One side of a hand reel for 400 m of tether stands on this piece, of which 150 are needed a year. From the floor under the axle (x, height): the drum turns at 0, 178 in a bush 23 mm outside, with a slip ring on M3 screws 16 mm either side; the handle bar is at −122, 371 and the foot bars at −141, 18 and 128, 18, each on two M5 screws 14 mm apart, one above the other; two tether-guide rods with M4 screws are at −123, 331 and −114, 313. An M16 × 1.5 socket screws in at 40, 115, and its 3 mm lead comes through beside it under a cover with two M3 screws; half of the 300 N handle load goes through this side, on wet decks.

All the interfaces lie in one plane, so a flat plate does it: 6 mm 6061-T6, laser cut, then drilled, reamed and tapped in a jig and hard anodised. Six millimetres gives the socket four full turns of thread and the bush a proper seat.

The outline follows the load. A 36 mm high foot joins the two foot bars, a broad leg rises to the axle, and an arm leans over to the handle. If the reel is held level, 150 N acts 122 mm from the axle. On an arm at least 58 mm wide that gives 18,300/3,360 = 5 MPa, so stiffness and knocks set the width.

The lead passes in a 6 mm hole for a grommet, 21 mm from the socket's centre. The hole and the cover's two screws lie on one line through the socket, so one narrow cover spans them. Corners are rounded for the hands.

CAD program (FreeCAD, mm):

```python
"""Reel frame."""

import math
import FreeCAD as App
import Part
from FreeCAD import Vector

AXLE_Z = 178
REEL_T = 6
TOP_BAR = (-122, 371)
BASE_BARS = [(-141, 18), (128, 18)]
BAR_PITCH = 14
GUIDE_RODS = [(-123, 331), (-114, 313)]
REEL_SOCKET, SOCKET_THREAD = (40, 115), 16
REEL_GROMMET_D = 6
REEL_GROMMET_X = 21
COVER_TURN = 40
COVER_SIZE = (58, 22, 11)
JOURNAL_D = 20
CLEAR = {2.5: 2.9, 3: 3.4, 4: 4.5, 5: 5.5, 6: 6.6, 8: 9}
UP = Vector(0, 0, 1)
SIDES = (-1, 1)


def drill(piece, holes):
    """Cuts the through holes (x, y, diameter) from the piece; threads are plain, at the major diameter."""
    tools = [Part.makeCylinder(d / 2, REEL_T + 2, Vector(x, y, -1)) for x, y, d in holes]
    return piece.cut(tools)


def rounded(points):
    """Flat outline with round corners; a point's third number is its own radius."""
    corners = [Vector(x, y, 0) for x, y, _ in points]
    ends = []
    for k, here in enumerate(corners):
        before, after = corners[k - 1], corners[(k + 1) % len(corners)]
        a, b = (before - here).normalize(), (after - here).normalize()
        half = a.getAngle(b) / 2
        reach = min(points[k][2] / math.tan(half), 0.49 * (before - here).Length, 0.49 * (after - here).Length)
        crown = here + (a + b).normalize() * (reach * (1 - math.sin(half)) / math.cos(half))
        ends.append((here + a * reach, crown, here + b * reach))
    edges = []
    for k, (start, crown, end) in enumerate(ends):
        edges.append(Part.LineSegment(ends[k - 1][2], start).toShape())
        edges.append(Part.Arc(start, crown, end).toShape())
    return Part.Face(Part.Wire(edges))


def point(place, x, y, z):
    p = place.multVec(Vector(x, y, z))
    return p.x, p.y


REEL_FRAME = [(-160, 0, 6), (152, 0, 6), (152, 30, 12), (44, 200, 60), (-106, 388, 14), (-141, 384, 14), (-133, 328, 30), (-125, 304, 20), (-92, 266, 80), (-34, 150, 60), (8, 36, 14), (-160, 36, 10)]
BUSH_D = JOURNAL_D + 3
SLIP_RING_SCREW_R = 16
BAR_SPOTS = [(y, z + side * BAR_PITCH / 2) for y, z in (TOP_BAR, *BASE_BARS) for side in SIDES]
SLIP_RING_SPOTS = [(side * SLIP_RING_SCREW_R, AXLE_Z) for side in SIDES]
SIDE_FRAME_HOLES = [*((y, z, CLEAR[5]) for y, z in BAR_SPOTS),
                    *((y, z, CLEAR[4]) for y, z in GUIDE_RODS),
                    (0, AXLE_Z, BUSH_D)]
COVER_ON = App.Placement(Vector(*REEL_SOCKET, REEL_T), App.Rotation(UP, COVER_TURN))
COVER_SCREW_XS = [REEL_GROMMET_X / 2 + side * (COVER_SIZE[0] / 2 - 5) for side in SIDES]
REEL_FRAME_HOLES = [*SIDE_FRAME_HOLES,
                    (*REEL_SOCKET, SOCKET_THREAD),
                    *((y, z, 3) for y, z in SLIP_RING_SPOTS),
                    (*point(COVER_ON, REEL_GROMMET_X, 0, 0), REEL_GROMMET_D),
                    *((*point(COVER_ON, x, 0, 0), 3) for x in COVER_SCREW_XS)]


def make_reel_frame():
    """A piece that is cut from plate and then drilled."""
    return drill(rounded(REEL_FRAME).extrude(UP * REEL_T), REEL_FRAME_HOLES)


result = make_reel_frame()
Part.show(result)
```
